Spotters must read a racing drone's heading from the side, so a soft marker at least 25 mm high stands on its roof plate. Take the front of two 3.2 mm holes on the plate's centreline as datum; the other is 22 mm behind, and the plate is 2 mm thick, narrows to 15.5 mm between them and ends 38 mm behind at the centre. Ahead, a step 1.5 mm high zigzags between corners 20 mm forward at the centre, 15.8 mm at 6 mm to each side and 19 mm at 11 mm, rounded to radii of 5, 4 and 4 mm, and meets the plate's edge 15.2 mm forward at 15.4 mm. Screw heads 5.7 mm across lie 38 mm behind and 10 mm to each side. Cable-tie holes of 2.4 mm lie 5.5 mm ahead, 6.4 mm to each side, and 27 mm behind, 6 mm to each side. A tumble pushes sideways with 50 N, 25.5 mm up and 27.5 mm behind. The yearly need is 500, and no soft material can be printed.

A long slope from the nose and a steep tail show which way the craft points. The fin is 30.5 mm high and moulded in TPU, which bends in a tumble instead of cracking.

Two 2.9 x 9.5 mm tapping screws from below hold it, in 2.3 mm pilot holes 8.5 mm deep. The knock's moment is 50 x 25.5 = 1275 N mm. It lands 5.5 mm behind the rear screw, and a soft fin does not share it evenly, so that screw is reckoned to take it all. Over about 7 mm to the foot's edge that pulls it with some 182 N. With 7.5 mm of thread in the fin, the shear is 182 / (π x 2.9 x 7.5) = 2.7 MPa.

The foot is 1.3 mm thick, follows the step with 0.4 mm of play fore and aft, and is scalloped round the rear screw heads. Tie holes pass through it. Three tapered pockets from below, up to 14 mm deep, even out the walls, so that the thick root does not sink as it cools.

The part in CadQuery (millimetres):

```python
"""Fin. The nose points to -y; the origin is on the plate's upper face, 8 mm behind the front screw hole."""

import math
import cadquery as cq

LEAD_IN = 0.3
BROW_EDGE = [(0, -28, 5), (6, -23.8, 4), (11, -27, 4)]  # the step that locates the fin
TIE_HOLES, TIE_HOLE_D = [(6.4, -13.5), (6, 19)], 2.4  # for 1.8 mm cable ties
FIN_SCREWS_Y = (-8, 14)
FIN_FOOT_T, FIN_EDGE_R = 1.3, 0.5
FIN_SECTIONS = [(FIN_FOOT_T, -38, 40, 19), (1.8, -29, 34, 12), (2.6, -24.8, 30.5, 7.6), (4.2, -22, 28.3, 5.3), (7, -19, 26.8, 4.2), (11.5, -13, 25.7, 3.5),
                (16.5, -6, 25.3, 3), (21.5, 2.5, 25.8, 2.5), (25.5, 11.5, 27, 2.1), (28.4, 19.5, 28.2, 1.6), (29.9, 24.5, 28.5, 1.1), (30.5, 26.5, 28, 0.5)]
FIN_FOIL = [(0.04, 0.5), (0.17, 0.85), (0.38, 1), (0.63, 0.9), (0.84, 0.7), (0.96, 0.44)]  # share of the chord, share of the thickness
FIN_PLAY = 0.4  # to the step of the top plate
FIN_FOOT = [*[(x, y + FIN_PLAY, r) for x, y, r in BROW_EDGE], (15, -23.1, 0.6), (7.7, -9.5, 30), (7.2, 14, 34), (10.9, 23.4, 0.6),
            (5.2, 23.9, 4.6), (4.8, 29.6, 1), (0, 29.8, 20)]  # scalloped round the rear top screws
FIN_PILOT_D, FIN_PILOT_L = 2.3, 8.5
FIN_POCKETS = [(-14.5, 6, 4.2, 5.5), (3, 15, 4.6, 14), (20, 5.5, 3, 10)]  # y, length, width and depth of the cores that even out its walls
FIN_POCKET_DRAFT = 5


def both_sides(*points):
    return [(side * x, y) for x, y in points for side in (1, -1)]


def symmetric(half):
    """The corners of a whole outline from those of its right half."""
    return half + [(-x, y, r) for x, y, r in reversed(half) if x]


def outline(corners):
    """A closed profile of straight lines from corner to corner, each corner rounded by its own radius."""
    bends = []
    for before, (x, y, r), after in zip(corners[-1:] + corners[:-1], corners, corners[1:] + corners[:1]):
        at = cq.Vector(x, y)
        a, b = (cq.Vector(*before[:2]) - at).normalized(), (cq.Vector(*after[:2]) - at).normalized()
        half = math.acos(a.dot(b)) / 2
        bends.append((at + a * (r / math.tan(half)), at + (a + b).normalized() * (r / math.sin(half) - r), at + b * (r / math.tan(half))))
    profile = cq.Workplane("XY").moveTo(bends[0][0].x, bends[0][0].y)
    for (_, middle, end), following in zip(bends, bends[1:] + bends[:1]):
        profile = profile.threePointArc((middle.x, middle.y), (end.x, end.y))
        if (following[0] - end).Length > 1e-6:
            profile = profile.lineTo(following[0].x, following[0].y)
    return profile.close()


FIN_SCREWS = [(0, y) for y in FIN_SCREWS_Y]


def faired(rows, between):
    """More rows, on smooth curves that pass through the given ones without overshooting them."""
    rates = [[v - u for u, v in zip(a, b)] for a, b in zip(rows, rows[1:])]
    slopes = [rates[0], *([2 * p * q / (p + q) if p * q > 0 else 0 for p, q in zip(a, b)] for a, b in zip(rates, rates[1:])), rates[-1]]
    return [[(1 + 2 * t) * (1 - t) ** 2 * a + t * (1 - t) ** 2 * p + t * t * (3 - 2 * t) * b + t * t * (t - 1) * q
             for a, b, p, q in zip(rows[k], rows[k + 1], slopes[k], slopes[k + 1])]
            for k in range(len(rates)) for t in (i / between for i in range(between))] + [rows[-1]]


def foil(height, nose, tail, half):
    side = [(half * t, nose + (tail - nose) * c, height) for c, t in FIN_FOIL]
    points = [(0, nose, height), *side, (0, tail, height), *[(-x, y, z) for x, y, z in reversed(side)]]
    edge = cq.Edge.makeSpline([cq.Vector(*p) for p in points], periodic=True, parameters=list(range(len(points) + 1)))
    return cq.Wire.assembleEdges([edge])


underside = cq.Workplane(cq.Plane(origin=(0, 0, 0), xDir=(-1, 0, 0), normal=(0, 0, -1)))

part = (
    cq.Workplane(obj=cq.Solid.makeLoft([foil(*row) for row in faired(FIN_SECTIONS, 3)]))
    .intersect(outline(symmetric(FIN_FOOT)).extrude(2 * FIN_SECTIONS[-1][0]))
    .union(outline(symmetric(FIN_FOOT)).extrude(FIN_FOOT_T))
)
part = (
    part.faces().sort(lambda face: face.Area())[-1]
    .edges().filter(lambda edge: edge.BoundingBox().zmax < FIN_SECTIONS[4][0])
    .fillet(FIN_EDGE_R)
)
part = (
    part.copyWorkplane(underside)
    .pushPoints(both_sides(*TIE_HOLES))
    .hole(TIE_HOLE_D)
    .pushPoints(FIN_SCREWS)
    .cskHole(FIN_PILOT_D, FIN_PILOT_D + 2 * LEAD_IN, 90, FIN_PILOT_L)
)
for y, length, width, depth in FIN_POCKETS:
    part = part.cut(
        cq.Workplane("XY", origin=(0, y, 0)).slot2D(length, width, 90).extrude(depth, taper=FIN_POCKET_DRAFT)
    )

result = part
```
